A loading robot stands on a welded steel stand with one foot under each end. This part is that foot. It spreads the load on a concrete floor and takes the anchors.

Datum: centre of the stand, x across, y along; this foot lies on the −y side.

- Three upright 12 mm webs are welded on, centred at x = −365, 0 and 365, from y = −320 to −560.
- Two 12 mm gussets are welded on at y = −440, from x = ±371 out to ±520.
- M20 floor anchors stand at x = −485, 130 and 485, y = −535, with 44 mm washers.
- Load on one foot: 15 kN down or 4 kN up in an emergency stop.
- The whole stand must stay within x = ±600 and y = ±650.
- People walk and reach round it; the floor may be wet.
- The same piece, turned half round, serves the other end. 1,600 a year.

The foot only has to be flat, weldable and stiff between webs and anchors, so it is laser-cut S235 plate, 1,060 × 280 × 20 mm.

The outline follows the seams. It stands 10 mm beyond the gusset toes and the inner ends of the webs, which leaves room for a fillet weld, and 30 mm beyond the webs' outer toes.

Twenty millimetres carry the uplift with much in hand. Three anchors share 4 kN, about 1.3 kN each. The middle one stands 124 mm from the nearest web face, which gives 161 N m. Even if only a 100 mm strip resists, its section modulus is 100 × 20² / 6 = 6,667 mm³ and the stress is 24 MPa.

The anchor holes are 22 mm, so M20 studs set in concrete still enter. The outer edges of both faces have a 0.5 mm chamfer, because hands and shoes meet them. Paint protects the plate after welding.

CAD program (CadQuery, mm):

```python
"""Pedestal foot."""

import cadquery as cq

EDGE = 0.5
M20_CLEAR = 22  # ISO 273
FOOT_W, FOOT_IN, FOOT_OUT, FOOT_T = 1060, 310, 590, 20
ANCHOR_X, ANCHOR_Y = (-485, 130, 485), 535

ANCHORS = [(x, -ANCHOR_Y) for x in ANCHOR_X]


def foot_blank():
    return (
        cq.Workplane("XY", origin=(0, -(FOOT_IN + FOOT_OUT) / 2, 0))
        .box(FOOT_W, FOOT_OUT - FOOT_IN, FOOT_T, centered=(True, True, False))
        .edges("|Z")
        .fillet(5)
    )


def make_pedestal_foot():
    """A plate that is too large to tumble, with the cut edges of both faces chamfered."""
    return (
        foot_blank()
        .faces("|Z")
        .edges()
        .chamfer(EDGE)
        .faces(">Z")
        .workplane(origin=(0, 0, FOOT_T))
        .pushPoints(ANCHORS)
        .hole(M20_CLEAR)
    )


result = make_pedestal_foot()
```
